Please design the holder for the robot's battery pack, 23 x 55 x 70 mm and 150 g, which stands on its 23 x 55 end. Take the middle of that end as the datum, y to the rear, z up.

The holder hangs on the inside of a nylon wall at y 34.5. The wall is 2 mm thick, and two M3 x 6 screws come through it at x 0, z 4 and 28. A foam pad presses on the pack from above. The pack's leads leave its front face at z 58 and must stay free. A moving carriage passes at 18 mm from the datum on one side. The pack gets warm while it charges and has to lift out by hand, upwards. Sleeve sizes vary by about half a millimetre. We build 50 a year, for indoor use.

The pack needs a floor, four sides low enough to leave its leads alone, and a firm back. I make it as an open box, 38 mm high, in PA12 printed in powder and left as it comes, since it is hidden.

The pocket has 0.6 mm of play all round for the sleeve's scatter, and a chamfered mouth so that the pack finds its way in. Side walls are 1.6 mm and the floor 2 mm, plenty for 150 g. Over all it is 27.4 mm wide, so its side stands 4.3 mm clear of the carriage.

Behind the pocket the wall is 6.4 mm thick. It reaches back to the shell and gives depth for two heat-set M3 inserts, so the screws don't reach the cells. Large windows in both sides, 40 x 22 mm, let heat out.

The model, in OpenSCAD:

```openscad
// Battery cradle.

$fn = 96;

BODY_REAR = 82;
WALL = 2;
INNER_REAR = BODY_REAR - WALL;
LEAD_IN = 0.4;
RIB = 1.6;
BATTERY = [23, 55, 70];
BATTERY_AT = [-51.5, 45.5, 80.5];  // middle of its underside
CRADLE_H = 36;
CRADLE_PLAY = 0.6;
CRADLE_SCREWS = [4, 28];
INSERT_HOLE = 4;  // for M3 heat-set inserts
eps = 0.01;

wide = BATTERY[0] + 2 * CRADLE_PLAY;
long = BATTERY[1] + 2 * CRADLE_PLAY;
back = INNER_REAR - BATTERY_AT[1];

function across(width) = [-width / 2, width / 2];

// A box between two values on each axis.
module block(xs, ys, zs) {
    translate([xs[0], ys[0], zs[0]])
        cube([xs[1] - xs[0], ys[1] - ys[0], zs[1] - zs[0]]);
}

// A flat-bottomed hole down from z = 0, with a lead-in.
module bore(d, depth, lead) {
    rotate_extrude()
        polygon([
            [0, -depth],
            [d / 2, -depth],
            [d / 2, -lead],
            [d / 2 + lead + eps, eps],
            [0, eps]
        ]);
}

// The battery's space, chamfered around its mouth.
module pocket() {
    lead = 2 * LEAD_IN;
    block(across(wide), across(long), [0, CRADLE_H + eps]);
    hull() {
        block(across(wide), across(long),
              [CRADLE_H - lead, CRADLE_H - lead + eps]);
        block(across(wide + 2 * lead), across(long + 2 * lead),
              [CRADLE_H, CRADLE_H + eps]);
    }
}

// A rounded opening through both sides.
module window() {
    translate([0, 0, CRADLE_H / 2])
        rotate([90, 0, 90])
            linear_extrude(2 * wide, center = true)
                offset(r = 5)
                    square([long - 16 - 2 * 5, CRADLE_H - 14 - 2 * 5], center = true);
}

difference() {
    block(across(wide + 2 * RIB), [-long / 2 - RIB, back], [-WALL, CRADLE_H]);
    pocket();
    window();
    // Seats of heat-set inserts
    for (z = CRADLE_SCREWS)
        translate([0, back, z])
            rotate([-90, 0, 0])
                bore(INSERT_HOLE, 5, 0.3);
}
```
